A box terminal clamps a bare cable onto a copper strip in a 400 A fuse holder. This is the box that surrounds both and takes the screw's force. Each of three phases has its own.

Heights are from the chassis floor, on the screw's axis.
- Chassis pocket: 47.4 mm wide, 32.4 mm along the cable, 30 mm deep. It takes the screw's torque from the box.
- Copper strip: 32 x 5 mm, slid in along the cable's direction, lying at 12 to 17 mm.
- Pressure pad: 5 mm thick, 25.4 mm wide inside the box. Its 32 mm wide ears run outside the box's ends, 32.8 mm apart, and must pass through the box during assembly.
- Conductors 13 to 23 mm across; 25 mm clear between strip and raised pad.
- M16 x 2 screw at 45 Nm. Its pin is riveted to the pad inside the box, with a tool from below.
- Alternating current in one phase only; the box must not heat up. One person lifts the holder, so weight counts.
- 12,000 a year.

At 45 Nm the M16 screw pushes with 45 / (0.2 x 0.016) = 14 kN, and the box must hold that as a closed ring. A steel ring round a single phase would heat in the alternating field, so I use aluminium 6061-T6. It also weighs about 160 g, where steel would be 470 g.

The roof is 16 mm thick, one screw diameter of thread. Over that cylinder the shear is 14,000 / (π x 16 x 16) = 17 MPa, low enough for aluminium. The floor is 12 mm thick. The sides are 10.5 mm, and 7 mm beside the strip. I estimate a peak of about 125 MPa against 144 allowed, still to be tested.

The mouth is 26 mm wide for a 23 mm conductor. A groove 33 mm wide below it takes the strip, and the pad's ears pass through it first. An 11 mm hole in the floor admits the riveting tool.

The section is constant, so it is extruded and sawn into 32 mm lengths, then drilled, tapped and tin-plated.

The part in FreeCAD (millimetres):

```python
"""Terminal box. y runs down to the chassis floor at y = 95, so a height above that floor is 95 - y; the screw's axis is at x = z = 0, and the cable runs along z."""

import FreeCAD as App
import Part
from FreeCAD import Vector

FLOOR = 95
SEAT_Y = 83
TRACK_W = 32
TRACK_T = 5
TAIL_Y = SEAT_Y - TRACK_T
BOX_W = 47
BOX_L = 32
BOX_FRONT = 32
BOX_ROOF = 48
MOUTH = 26
PEEN_HOLE = 11
STUD_D = 16


def rect(u0, u1, v0, v1, r):
    """A rectangle by its edges, with round corners, over the length of the box."""
    bar = Part.makeBox(u1 - u0, v1 - v0, BOX_L, Vector(u0, v0, -BOX_L / 2))
    corners = [e for e in bar.Edges if e.BoundBox.ZLength > BOX_L / 2]
    return bar.makeFillet(r, corners)


def box_section():
    """Extruded aluminium, so that no steel ring lies round the phase; the copper strip slides into its groove."""
    section = rect(-BOX_W / 2, BOX_W / 2, BOX_FRONT, FLOOR, 3)
    section = section.cut(rect(-MOUTH / 2, MOUTH / 2, BOX_ROOF, TAIL_Y + 1, 0.4))
    return section.cut(rect(-TRACK_W / 2 - 0.5, TRACK_W / 2 + 0.5, TAIL_Y - 0.4, TAIL_Y + TRACK_T, 0.4))


front = Vector(0, BOX_FRONT, 0)
stud = Part.makeCylinder(STUD_D / 2, BOX_ROOF - BOX_FRONT, front, Vector(0, 1, 0))  # M16
# the riveting peen comes in through the floor
peen = Part.makeCylinder(PEEN_HOLE / 2, FLOOR - BOX_FRONT + 1, front, Vector(0, 1, 0))

box = box_section().cut(stud).cut(peen)

result = box.removeSplitter()
Part.show(result)
```
